Three hot plastic strands, 3 mm thick and 11 mm apart, leave an extruder's die and sink into a water trough, whose end wall on the die's side is wanted here. The trough is folded from 1.5 mm stainless sheet, 213 mm wide inside, with 1.5 mm radii at the floor; measured from its underside, an overflow keeps the water at 120 mm and the side walls' rim is at 156 mm. The strands must pass over this wall on the trough's middle line without touching it, although the trough is on castors and is rolled up to the die by hand; yearly need: 40.

The wall must hold the water back and yet be low where the strands cross it. It is a flat plate that fits between the trough's sides, 213 mm wide, and rises from the floor to 152 mm, with a notch in the middle of its upper edge.

The notch is 80 mm wide. The three strands together take 25 mm, so 27.5 mm remain on each side for a trough that is not rolled up quite straight. Its floor is at 130 mm, 22 mm lower than the plate's top but still 10 mm above the water, which leaves something for waves when the trough is moved.

The water pushes with only about 15 N: 9.81×10⁻⁶ × 118.5² / 2 × 213. So the plate is 1.5 mm thick like the trough, which makes for an even weld. It is laser-cut from 304, tumbled to take the edge off the notch, and passivated with the trough.

CAD program (CadQuery, mm):

```python
"""Trough inlet end."""

import cadquery as cq

TROUGH_W = 216
TROUGH_H = 156
TROUGH_T = 1.5
WATER_LEVEL = 120
INLET_NOTCH = (80, WATER_LEVEL + 10)

w = TROUGH_W / 2 - TROUGH_T

notch = (
    cq.Workplane("XY", origin=(0, 0, INLET_NOTCH[1]))
    .box(TROUGH_T, INLET_NOTCH[0], 2 * TROUGH_H - INLET_NOTCH[1], centered=(False, True, False))
    .edges("|X")
    .fillet(10)
)

result = (
    cq.Workplane("XY", origin=(0, 0, TROUGH_T))
    .box(TROUGH_T, 2 * w, TROUGH_H - 4 - TROUGH_T, centered=(False, True, False))
    .edges("|X")
    .edges("<Z")
    .fillet(TROUGH_T)
    .cut(notch)
)
```
